Hoses join a gripper's vacuum pump at this part, the lid of its chamber, which needs one G1/2 and two G1/8 ports to ISO 228 on top; 6,000 a year are wanted, and other port patterns must follow in small lots without new tooling. Measured from the exhaust end and the centreline, the moulded housing below is 36 mm wide, with a chamber open from 16 to 83 mm, 28 mm wide, ringed by a face seal. M3 screws come up 6 mm at ±13.6 mm, 11.5 and 87.5 mm along; tongues of 2.4 × 6 mm, 2 mm high, stand at 8 and 90.5 mm; and a wall rises at 96.5 mm. Closed ports get plugs with 27.5 and 14.5 mm heads, 3 mm high, whose necks seal in plain bores of 21.2 × 2.4 and 9.9 × 1.6 mm. One G1/8 carries a swivel elbow with a 13 mm hexagon, pulled with 100 N; a G1/2 fitting gets 20 N m. A nameplate of 35.6 × 7.8 × 0.46 mm goes on top.

Port patterns that change without tooling call for a machined piece, and 20 N m on a pipe thread calls for metal. So it is 6063-T6, sawn from extruded flat, milled and anodised. The outline is the same across the whole 36 mm width.

Thickness is 12 mm: at the G1/2 port, 2.4 mm of plain bore, 7.6 mm of thread and a 2 mm gallery underneath. The gallery, 26 × 64 mm, joins all three ports to the chamber and stays inside the face seal.

The ports lie in line at 30.5, 56.5 and 75.5 mm. That leaves over 4 mm between the elbow's hexagon and the plug heads on either side.

The M3 holes lie outside the face seal, so they cannot leak. They are blind, tapped 7 mm deep and drilled 8.5 mm, which leaves the top whole. Slots of 2.7 × 6.5 mm take the tongues. The nameplate lies 0.04 mm below the surface in a groove 0.5 mm deep near the exhaust end. The length of 96 mm clears the wall by 0.5 mm.

CAD program (build123d, mm):

```python
"""Connection module."""

from build123d import *

G1_2, G1_2_PITCH = 20.955, 1.814
G1_8, G1_8_PITCH = 9.728, 0.907
PLAY = 0.3  # across a moulded pilot or tongue
LONG_PLAY = 0.5  # between features that lie far apart on a moulding
WIDTH = 36
CHAMBER_FROM, CHAMBER_TO = 16, 83
CHAMBER_Y = (CHAMBER_FROM + CHAMBER_TO) / 2
TONGUE_W = 2.4
TONGUE_L = 6
TONGUE_YS = (8, 90.5)
MODULE_SCREW = 3
MODULE_SCREW_X, MODULE_SCREW_YS = 13.6, (11.5, 87.5)
MODULE_TAP_DRILL, MODULE_TAP_DEPTH, MODULE_DRILL_DEPTH = 2.5, 7, 8.5
MODULE_L = 96
MODULE_T = 12
NOSE_R, TAIL_CHAMFER = 1.5, 0.5
LARGE_PORT_Y, ELBOW_PORT_Y, SMALL_PORT_Y = 30.5, 56.5, 75.5
PORT_CHAMFER = 0.2
LARGE_ENTRY_D, LARGE_ENTRY_L, SMALL_ENTRY_D, SMALL_ENTRY_L = 21.2, 2.4, 9.9, 1.6  # plain bores ahead of the threads, in which the plugs seal
STRIP_Y = 8.4
STRIP_GROOVE_W, STRIP_GROOVE_DEPTH = 8.4, 0.5
GALLERY_W, GALLERY_L, GALLERY_R, GALLERY_DEPTH = 26, 64, 6, 2
SLOT_W, SLOT_L, SLOT_DEPTH = TONGUE_W + PLAY, TONGUE_L + LONG_PLAY, 2.5
UP = (Align.CENTER, Align.CENTER, Align.MIN)
DOWN = (Align.CENTER, Align.CENTER, Align.MAX)
MODULE_SCREWS = [(side * MODULE_SCREW_X, y) for y in MODULE_SCREW_YS for side in (-1, 1)]
LARGE_PORT, SMALL_PORT = (G1_2, G1_2_PITCH, LARGE_ENTRY_D, LARGE_ENTRY_L), (G1_8, G1_8_PITCH, SMALL_ENTRY_D, SMALL_ENTRY_L)
PORTS = [(LARGE_PORT_Y, *LARGE_PORT), (ELBOW_PORT_Y, *SMALL_PORT), (SMALL_PORT_Y, *SMALL_PORT)]

with BuildPart() as module:
    Box(WIDTH, MODULE_L, MODULE_T, align=(Align.CENTER, Align.MIN, Align.MIN))
    fillet(module.edges().filter_by(Axis.X).group_by(Axis.Z)[-1].sort_by(Axis.Y)[0], NOSE_R)
    chamfer(module.edges().filter_by(Axis.X).group_by(Axis.Z)[-1].sort_by(Axis.Y)[-1], TAIL_CHAMFER)
    with Locations((0, STRIP_Y, MODULE_T)):
        Box(WIDTH, STRIP_GROOVE_W, STRIP_GROOVE_DEPTH, align=DOWN, mode=Mode.SUBTRACT)

    # Vacuum ports: one G1/2 and two G1/8 to ISO 228
    for y, d, _, entry_d, entry_l in PORTS:
        with Locations((0, y, MODULE_T)):
            Hole(d / 2)
            CounterSinkHole(entry_d / 2, entry_d / 2 + PORT_CHAMFER, entry_l, counter_sink_angle=90)

    # Gallery under the ports
    with BuildSketch():
        with Locations((0, CHAMBER_Y)):
            RectangleRounded(GALLERY_W, GALLERY_L, GALLERY_R)
    extrude(amount=GALLERY_DEPTH, mode=Mode.SUBTRACT)

    # Blind M3 threads and the slots for the housing's tongues
    with Locations(*MODULE_SCREWS):
        Cylinder(MODULE_SCREW / 2, MODULE_TAP_DEPTH, align=UP, mode=Mode.SUBTRACT)
        Cylinder(MODULE_TAP_DRILL / 2, MODULE_DRILL_DEPTH, align=UP, mode=Mode.SUBTRACT)
    with BuildSketch():
        with Locations(*[(0, y) for y in TONGUE_YS]):
            SlotOverall(SLOT_L, SLOT_W, rotation=90)
    extrude(amount=SLOT_DEPTH, mode=Mode.SUBTRACT)

result = module.part
```
